A sheet loader's horizontal arm is a closed box that carries 700 kg at its tip, 2,420 mm from the pivot. This part is the box's side wall.

Datum: the pivot's axis, and the arm's underside.

- At the root it meets a plate 450 mm high, whose face is 119 mm from the axis.
- At the tip it meets a sloping bulkhead, from 2,215 mm at the underside to 2,065 mm at the top, 450 mm higher.
- The walls' outer faces are 250 mm apart. Between them lie a 6.35 mm top plate and a 4.76 mm bottom plate, both of S355.
- Diaphragms stand at 600, 1,100 and 1,600 mm.
- At the root the box bears 19 kN m vertically, and up to 11 kN m sideways when the arm meets its end stop.
- Two per loader, 120 a year.

Strength asks little of this wall. With both walls and the two plates working together, 19 kN m gives a little over 20 MPa at the root, and the sideways blow adds about 18 MPa.

So the wall is a plain sheet, 4.76 mm thick: the same S355 stock as the bottom plate, which saves buying another thickness. Stress alone would allow a thinner one.

It is laser cut as a four-sided blank, 2,096 mm long at the bottom and 1,946 mm at the top. The square end butts against the root plate, and the sloping end follows the bulkhead, so both joints can be welded along their full height. The wall has no openings, and the diaphragms support it about every 500 mm. No edge is bent: the top and bottom plates close the box, and flanges would only add a press operation. The outline serves for either side of the arm.

The model, in CadQuery:

```python
"""Arm side. x runs from the pivot's axis; y is height, with the arm's underside at 1560, not at 0."""

import cadquery as cq

T5 = 4.76
T19 = 19.05
ARM_BOTTOM = 1560
ARM_TOP = 2010
ARM_ROOT = 100
HOOD_FOOT = 2215
HOOD_BACK = 2065

ARM_START = ARM_ROOT + T19

plate = (
    cq.Workplane("XY")
    .polyline([(ARM_START, ARM_BOTTOM), (HOOD_FOOT, ARM_BOTTOM), (HOOD_BACK, ARM_TOP), (ARM_START, ARM_TOP)])
    .close()
    .extrude(T5)
)

result = plate
```
